This link hangs the hip of a toy's walking leg from the side plate and swings once a step.

Datum: the plate pivot, with angles from the leg's outward horizontal.

- Plate pivot: a fixed stud of 3.2 mm with two lugs, 5.2 mm across the tips and 1.4 mm wide, set at 110°. There is 3.0 mm between its seat and the lugs.
- Hip pivot: 28 mm away. The leg's eye is 2.8 mm thick, with a 3.4 mm hole and a cross slot of 5.6 × 1.7 mm, square to the thigh. The leg lies on the side away from the plate.
- The link works between about 19° and 80°. The angle between link and thigh stays between 55° and 125°.
- Both joints go together by hand without loose parts, and can't release while walking.
- Load: 1 N walking; allow 20 N along the link in a jam.
- 800,000 a year, without side actions in the mould.

No loose parts means that each joint locks by turning. The plate end has a keyhole along the link. It passes the plate's lugs only with the link at 110°, 30° beyond its highest working position, or half a turn from there at −70°, 89° below its lowest. The hip end carries a 3.2 mm stud with lugs set across the link. They line up with the thigh's slot only when thigh and link are in one line, which never happens in a step.

At 800,000 a year the part is moulded in ABS, parted in its web. The lugs would be undercuts, so a window through the boss lets a blade of the core form them from behind.

The bosses are 8 mm across and 2.8 mm thick, which leaves 0.2 mm of end play. Between them a 1.8 mm web swells to 10.4 mm. The leg pulls 2.9 mm to one side of the web, so a jam bends it as well as stretching it: 20 × 2.9 / 4.7 + 20 / 15.8 = 14 MPa at the edge of a boss, well below the yield of ABS.

The part in CadQuery (millimetres):

```python
"""Upper rocker."""

import cadquery as cq

PLAY = 0.2  # running clearance across a pivot, and a link's whole end play on it
DRAFT = 1
LEAD = 0.3  # lead-in chamfers
UPPER_L = 28
WEB = 1.8
BOSS_T = 2.8
BOSS_D = 8
EDGE_R = 0.4
JOURNAL_L = BOSS_T + PLAY
STUD_D = 3.2
LUG_SPAN, LUG_W, LUG_T = 5.2, 1.4, 1.2
UPPER_W = 10.4


def lug_window(at, angle, seat):
    """The room of the blade that forms a stud's lugs from behind."""
    down = cq.Plane(origin=(*at, seat + JOURNAL_L), xDir=(1, 0, 0), normal=(0, 0, -1))
    return (
        cq.Workplane(down)
        .slot2D(LUG_SPAN + PLAY / 2, LUG_W + PLAY / 2, -angle)
        .extrude(JOURNAL_L + 2 * BOSS_T, taper=-2 * DRAFT)
    )


def stud(at, angle, back, seat):
    """A pivot stud with two lugs, for a link that lies on the face at seat."""
    pivot = (
        cq.Workplane("XY", origin=(*at, back))
        .circle(STUD_D / 2)
        .extrude(seat + JOURNAL_L + LUG_T - back)
        .faces(">Z")
        .edges()
        .chamfer(LEAD)
    )
    lugs = (
        cq.Workplane("XY", origin=(*at, seat + JOURNAL_L))
        .slot2D(LUG_SPAN, LUG_W, angle)
        .extrude(LUG_T, taper=5 * DRAFT)
    )
    return pivot.union(lugs)


def keyhole(at, angle):
    base = cq.Workplane("XY", origin=(*at, -BOSS_T))
    slot = base.slot2D(LUG_SPAN + 2 * PLAY, LUG_W + 1.5 * PLAY, angle).extrude(2 * BOSS_T)
    return base.circle((STUD_D + PLAY) / 2).extrude(2 * BOSS_T).union(slot)


def link_boss(at, d, thickness=BOSS_T):
    return (
        cq.Workplane("XY", origin=(*at, -thickness / 2))
        .circle(d / 2)
        .extrude(thickness)
        .edges("%CIRCLE")
        .fillet(EDGE_R)
    )


def blade(length, end, width):
    """The web of a link: end wide at both pivots, swelling to width between them."""
    return (
        cq.Workplane("XY", origin=(0, 0, -WEB / 2))
        .moveTo(0, end / 2)
        .threePointArc((length / 2, width / 2), (length, end / 2))
        .lineTo(length, -end / 2)
        .threePointArc((length / 2, -width / 2), (0, -end / 2))
        .close()
        .extrude(WEB)
        .edges("%CIRCLE")
        .fillet(EDGE_R)
    )


UPPER_STUDS = [((UPPER_L, 0), 90)]

rocker = blade(UPPER_L, BOSS_D - 2 * EDGE_R, UPPER_W)
for x in (0, UPPER_L):
    rocker = rocker.union(link_boss((x, 0), BOSS_D))
rocker = rocker.cut(keyhole((0, 0), 0))
for at, angle in UPPER_STUDS:
    rocker = rocker.cut(lug_window(at, angle, BOSS_T / 2))
    rocker = rocker.union(stud(at, angle, -BOSS_T / 2, BOSS_T / 2))

result = rocker
```
